The right wall of a file drawer hangs the files and passes their weight to a slide. Depths are from the drawer's front face, heights from its lower edge.

- Hanging bars are 3 mm thick. Their necks are 12 mm high, with upper edges at 255 mm. The front bar is 49 mm deep; the rear one goes at 354, 379 or 430 mm. Each end brings 100 N.
- Slide, on the outside: 4 mm rivets at depths 73 and 403 mm, height 152 mm.
- Interlock rail, on the outside: 4 mm rivets at 65, 185, 305 and 425 mm, height 72.5 mm.
- Front panel: its rear face is 28.8 mm deep; 4 mm rivets at 38 mm, heights 45 and 243 mm, take 100 N forward.
- The floor's underside is at 10.8 mm. The rear wall's back is 437.6 mm deep and 160 mm high. Both are joined to this part.
- The inside is flat for folders. Outside there is 13 mm of room.
- Hands touch the upper edge. 60,000 a year, painted.

Most of the load runs in the plane of the wall, from the bars down to two slide rivets, so 0.8 mm DC01 will do. It is pierced and blanked, then hemmed and flanged.

The upper edge is hemmed for the hands. The hem turns outward: it takes 1.6 mm of the 13 mm there and leaves the inside flat.

Four slots, 3.4 mm wide and 12 mm deep, let the bars drop in with their tops level with the hem. One serves the front bar, and three give the rear bar its spans. At a slot's floor, 100 N on 3 x 0.8 mm makes 42 MPa.

A 20 mm flange along the foot carries the floor, and another at the rear backs the rear wall. Both are spot welded, and they stop short of their shared corner so that each folds freely.

All eight rivet holes are 4.3 mm: paint closes them a little, and a 4 mm rivet still enters.

The model, in OpenSCAD:

```openscad
// Right drawer side.

$fn = 96;

PANEL_T = 0.8;
RELIEF = 2.5; // thicknesses by which a flange stops short of a corner
HEM = 7;
RIVET_HOLE = 4.3;
HEIGHT = 1000;
FLOOR_GAP = 4;
TOP_RAIL = 28;
BASE_RAIL = 44;
DECK_Z = FLOOR_GAP + BASE_RAIL;
GAP = 3;
FRONT_T = 28;
PITCH = (HEIGHT - TOP_RAIL - DECK_Z - GAP) / 3;
FRONT_H = PITCH - GAP;
SLIDE_Y = 38;
SLIDE_Z = FRONT_H / 2;
// from the slide's front end
CASE_HOLES = [37, 363];
DRAWER_HOLES = [35, 365];
UPRIGHT_W = 36;
LEDGE_W = 28;
UPRIGHT_Y = [for (y = CASE_HOLES) SLIDE_Y + y];
BODY_Y = FRONT_T + PANEL_T;
BODY_Z = 10;
BODY_H = 245;
BODY_DEPTH = 408;
BODY_FLANGE = 20;
BACK_TOP = 160;
BODY_TOP = BODY_Z + BODY_H;
BODY_END = BODY_Y + BODY_DEPTH + 2 * PANEL_T;
FIXING_Y = 38;
FIXING_Z = [45, 243];
HANGER_T = 3;
HANGER_NECK = 12;
// standard spans of hanging folders
HANGER_Y = 49;
LETTER = 305;
A4 = 330;
LEGAL = 381;
RAIL_Z = 85;
RAIL_H = 25;
RIB_PITCH = 30;
RAIL_RIVETS = [for (n = [0:3]) 17 + 4 * n * RIB_PITCH];
TAB_W = 10;
BAR_Y = UPRIGHT_Y[0] - UPRIGHT_W / 2 - LEDGE_W / 2;
RAIL_Y = BAR_Y + TAB_W / 2;

t = PANEL_T;
short = RELIEF * PANEL_T;
eps = 0.01;

// points of an arc about c, from angle a to angle b
function arc(c, r, a, b) =
    let (n = ceil($fn * abs(b - a) / 360))
    [for (i = [0:n]) let (w = a + (b - a) * i / n) c + r * [cos(w), sin(w)]];

// bottom flange, wall and hem
module side() {
    bend = [-2 * t, BODY_Z + 2 * t];
    fold = [t / 2, BODY_TOP - 1.5 * t];

    translate([0, BODY_END - short, 0])
        rotate([90, 0, 0])
            linear_extrude(BODY_END - BODY_Y - short - t)
                polygon(concat(
                    [[-BODY_FLANGE, BODY_Z]],
                    arc(bend, 2 * t, -90, 0),
                    arc(fold, t / 2, 180, 0),
                    [[t, BODY_TOP - HEM], [2 * t, BODY_TOP - HEM]],
                    arc(fold, 1.5 * t, 0, 180),
                    arc(bend, t, 0, -90),
                    [[-BODY_FLANGE, BODY_Z + t]]
                ));
}

module rear_flange() {
    bend = [-2 * t, BODY_END - 2 * t];

    translate([0, 0, BODY_Z + short])
        linear_extrude(BACK_TOP - BODY_Z - 2 * short)
            polygon(concat(
                [[0, BODY_END - 2 * short]],
                arc(bend, 2 * t, 0, 90),
                [[-BODY_FLANGE, BODY_END], [-BODY_FLANGE, BODY_END - t]],
                arc(bend, t, 90, 0),
                [[-t, BODY_END - 2 * short]]
            ));
}

// slots for the hanging bars
module slots() {
    for (span = [0, LETTER, A4, LEGAL])
        translate([0, HANGER_Y + span, BODY_TOP])
            cube([BODY_FLANGE, HANGER_T + 0.4, 2 * HANGER_NECK], center = true);
}

// rivet holes for the front, the slide and the rail
module rivet_holes() {
    points = concat(
        [for (z = FIXING_Z) [FIXING_Y, z]],
        [for (y = DRAWER_HOLES) [SLIDE_Y + y, SLIDE_Z]],
        [for (y = RAIL_RIVETS) [RAIL_Y + y, RAIL_Z - RAIL_H / 2]]
    );

    for (p = points)
        translate([-t - eps, p[0], p[1]])
            rotate([0, 90, 0])
                cylinder(d = RIVET_HOLE, h = t + 2 * eps);
}

difference() {
    union() {
        side();
        rear_flange();
    }
    slots();
    rivet_holes();
}
```
